This board closes the rear of a desk drawer that carries 100 N of paper and slides into a nearly closed case. It spans 748 mm between two sides 137 mm high. Measured forward from the sides' rear ends, each side has an upright housing, 5 mm deep, from 9.9 to 15.1 mm. The plywood bottom is 6 mm thick, at most 6.4, lies 8 mm above the sides' lower edges, and ends 15.5 mm forward of their rear ends; it needs support along that edge. Nobody sees the board in use, but it should swell no more than the sides, which are of ash. Two drawers in each of 200 desks a year.

I use ash like the sides, so all of them swell together, in a plain routed board 10 mm thick. The rear half of its thickness runs on as a 5 mm tongue into the housings at each end. The front half holds the groove for the bottom, 5 mm deep and 6.5 mm high, so even a thick sheet goes in. Because groove and tongue lie in different halves, the groove can run straight through from end to end without weakening the tongues.

The board is 132 mm high, 5 mm lower than the sides. Air trapped behind the drawer escapes over it when the drawer is pushed in.

CAD program (CadQuery, mm):

```python
"""Drawer back. Origin in the middle of the front face's lower edge, 20 mm forward of the sides' rear ends; y points to the rear."""

import cadquery as cq

WIDTH = 850
POST = 40
OUT = WIDTH / 2
INNER = OUT - POST
FIT = 0.2
PLY_OVER = 0.5  # bought plywood of 4 or 6 may be 0.4 over its size (EN 315)
DIVIDER_T = 18
DRAWER_PITCH = 157
BACK_LOWER = 5
SIDE_PLAY, TOP_PLAY = 1, 2  # the top play takes a year's swelling of front and sides, 1.1%

width = 2 * (INNER - SIDE_PLAY)
height = DRAWER_PITCH - DIVIDER_T - TOP_PLAY
wall, floor, floor_z = 10, 6, 8

half, tongue_t = width / 2 - wall, wall / 2
back_height = height - BACK_LOWER

tongues = (
    cq.Workplane("XY", origin=(0, tongue_t, 0))
    .box(2 * (half + tongue_t - FIT), wall - tongue_t, back_height, centered=(True, False, False))
)
bottom_groove = (
    cq.Workplane("XY", origin=(0, 0, floor_z))
    .box(2 * width, tongue_t, floor + PLY_OVER, centered=(True, False, False))
)
back = (
    cq.Workplane("XY")
    .box(2 * half, wall, back_height, centered=(True, False, False))
    .union(tongues)
    .cut(bottom_groove)
)

result = back
```
